Design the cover over a drone's battery bay. Heights are from the deck plate; y runs to the rear.

- The deck is an octagon, 197 mm from its centre to the long sides and 234 mm to the short ones. The cover's rim follows it, on a sponge seal pressed to 2.7 mm, which pushes back with about 100 N in all.
- The batteries fill x ±120, y -120 to 140, up to 100 mm. Their handles, near the middle, reach 108 mm.
- Antenna masts stand beside it, 217 mm from the centre, and fold outward before it opens.
- Rear hinges: M3 screws 16 mm up from the rim, at x ±68 and ±92.
- Front latch: M3 screws at x ±30, 10 and 29 mm up from the rim, and at x ±8, 9 mm up from it.
- Rain, sun and rotor wash, 0 to 45 °C. It is opened by hand at each battery change.
- 200 a year.

At 200 a year, a large thin shell suits vacuum forming: one raised tool and no press. PC-ABS stands knocks, and paint protects it from the sun.

Forming sets the shape. The skirt leans 3.5 degrees so that the part comes off its tool, and the corners are rounded to 16 mm so that the sheet doesn't thin sharply there. At 62 mm above the rim the skirt turns into a sloping shoulder, which needs less stretch than a square box and still clears the batteries' upper edges.

The top is 115 mm above the rim. With a 2.7 mm wall, its inside is 115 mm above the deck, 7 mm over the handles. The rim is the plain trimmed edge, standing on the seal. Hinges and latch need only 3.4 mm holes, drilled in a jig after trimming.

CAD program (build123d, mm):

```python
"""Canopy. Its rim lies on z = 0, 2.7 mm above the deck plate; y runs to the rear."""

import math
from functools import cache
from build123d import *

CLEAR = {2.5: 2.9, 3: 3.4, 4: 4.5, 5: 5.5, 6: 6.6}
BELLY_Z, PLATE, WALL_H = 572, 3, 50
FLOOR_Z = BELLY_Z + PLATE
DECK_Z = FLOOR_Z + WALL_H + PLATE
ARM_Z = FLOOR_Z + WALL_H / 2
HALF, CORNER_R = 197, 234  # from the centre to the long and to the short faces of the octagon
RIB_PITCH = 5
GASKET = 4
GASKET_SQUEEZE = 1.3
RIM_Z = DECK_Z + GASKET - GASKET_SQUEEZE
SKIRT_H, SKIRT_LEAN, CANOPY_H, CANOPY_TOP_IN, CANOPY_WALL = 62, 3.5, 115, 63, 2.7
CANOPY_CORNER, CANOPY_EDGE, CANOPY_SHOULDER = 16, 10, 20
LATCH_SCREWS = [(x, y) for x in (-30, 30) for y in (10, 29)]
LATCH_BASE_SCREWS = [(-8, 9), (8, 9)]
LID_HINGE_X = 80
LID_HINGE_HOLES = (-12, 12)
LID_HINGE_REACH = 16
LID_PIN_H = 5.5
LID_WALL_Z = 3 * RIB_PITCH  # the hinges' fixed leaves are screwed to the frame's ribbed wall under the deck, into the crest of a rib
LID_PIN_Z = ARM_Z + LID_WALL_Z + LID_HINGE_REACH


def rod(at, along, d, length, mode=Mode.ADD):
    with Locations(Plane(at, z_dir=along)):
        Cylinder(d / 2, length, align=(Align.CENTER, Align.CENTER, Align.MIN), mode=mode)


def hole(at, along, d, depth):
    rod(at, along, d, depth, Mode.SUBTRACT)


SKIRT_IN = SKIRT_H * math.tan(math.radians(SKIRT_LEAN))
LATCH_FACE = Pos(0, -HALF, 0) * Rot(90 - SKIRT_LEAN, 0, 0)  # on the canopy: y up the skirt, z outward
REAR_FACE = Rot(0, 0, 180) * LATCH_FACE
CANOPY_HOLES = [LATCH_FACE * Pos(x, y) for x, y in LATCH_SCREWS + LATCH_BASE_SCREWS] + [
    REAR_FACE * Pos(side * LID_HINGE_X + x, LID_PIN_Z - RIM_Z + LID_HINGE_REACH - LID_PIN_H * math.sin(math.radians(SKIRT_LEAN)))
    for side in (1, -1) for x in LID_HINGE_HOLES]


@cache
def canopy_body(wall=0, below=0):
    """The canopy as a solid, or with a wall the room in it; below carries the skirt on under the rim."""
    slope = math.atan2(CANOPY_H - SKIRT_H, CANOPY_TOP_IN - SKIRT_IN)
    lean = math.radians(90 - SKIRT_LEAN)
    shoulder = wall * math.sin((lean + slope) / 2) / math.cos((lean - slope) / 2), wall * math.cos((lean + slope) / 2) / math.cos((lean - slope) / 2)
    rows = [(wall / math.sin(lean) - below / math.tan(lean), -below), (SKIRT_IN + shoulder[0], SKIRT_H - shoulder[1]), (CANOPY_TOP_IN + wall * math.tan(slope / 2), CANOPY_H - wall)]
    with BuildPart() as body:
        for k, half in enumerate((HALF, CORNER_R) * 2):
            with BuildSketch(Plane.XZ.rotated((0, 0, 45 * k))) as side:
                Polygon(*[(half - inset, z) for inset, z in rows], *[(inset - half, z) for inset, z in rows[::-1]], align=None)
                fillet(side.vertices().group_by(Axis.Y)[1], CANOPY_SHOULDER - wall)
            extrude(amount=2 * HALF, both=True, mode=Mode.INTERSECT if k else Mode.ADD)
        fillet(body.edges().filter_by(lambda e: abs((e @ 0).Z - (e @ 1).Z) > 1), CANOPY_CORNER - wall)
        fillet(body.edges().filter_by(lambda e: e.bounding_box().size.Z < 0.01 and e.center().Z > CANOPY_H - 10), CANOPY_EDGE - wall)
    return body.part


@cache
def make_canopy():
    with BuildPart() as canopy:
        add(canopy_body())
        add(canopy_body(CANOPY_WALL), mode=Mode.SUBTRACT)
        for at in CANOPY_HOLES:
            hole(at.position + at.z_axis.direction, -at.z_axis.direction, CLEAR[3], 6)
    return canopy.part


result = make_canopy()
```
